- The part holds a catch block for stray tablets above the deck of a tablet tester.
- Datum: deck's top face. The block's underside must lie 38 mm above it.
- The deck is 10 mm thick. One M5 screw comes up from below, through deck and part, into the block.
- The block weighs about 0.4 kg, and its far end overhangs the screw's axis by 62 mm.
- Someone cleaning may press on that end with about 50 N.
- Low down, the wall of another part stands 13.2 mm from the screw's axis.
- Tablet dust, wiped off regularly.
- Yearly need: 60.

One screw clamps the whole stack, so the pillar's end faces have to keep the block level. The wider they are, the better, and the neighbouring wall sets the limit. A diameter of 24 mm leaves 1.2 mm beside it.

Pressing 50 N on the far end gives 50 x 0.062 = 3.1 N m. The end face, 23 mm across with a 5.5 mm bore, begins to gape at one edge once the moment exceeds the clamping force times (11.5² + 2.75²) / (4 x 11.5) = 3.04 mm. That asks for 3100 / 3.04 = 1020 N from the screw. A tightened M5 gives several thousand, so the joint stays shut.

The pillar is 6061 aluminium bar, faced at both ends to 38 mm and drilled through at 5.5 mm for the screw. It has no thread of its own: the screw pulls the block straight down through it. Half-millimetre chamfers on the outer edges keep burrs off the seating faces and are easier on the fitter's hands.

The model, in build123d:

```python
"""Catch pillar."""

from build123d import *

PLATE_T = 10
DECK_Z = 288
DECK_TOP = DECK_Z + PLATE_T
CATCH_Z = (336, 380)
CLEAR = {2: 2.4, 2.5: 2.9, 3: 3.4, 4: 4.5, 5: 5.5, 6: 6.6, 8: 9}


def outline(points, radius=0, plane=Plane.XY):
    with BuildSketch(plane) as sketch:
        Polygon(*points, align=None)
        if radius:
            fillet(sketch.vertices(), radius)
    return sketch.sketch


def half_section(*points):
    """The half section of a round piece, as radius and height."""
    return outline(points, plane=Plane.XZ)


def pillar_section(d, height, bore=0):
    return half_section((bore / 2, 0), (d / 2 - 0.5, 0), (d / 2, 0.5), (d / 2, height - 0.5), (d / 2 - 0.5, height), (bore / 2, height))


with BuildPart() as pillar:
    revolve(pillar_section(24, CATCH_Z[0] - DECK_TOP, CLEAR[5]), Axis.Z)

result = pillar.part
```
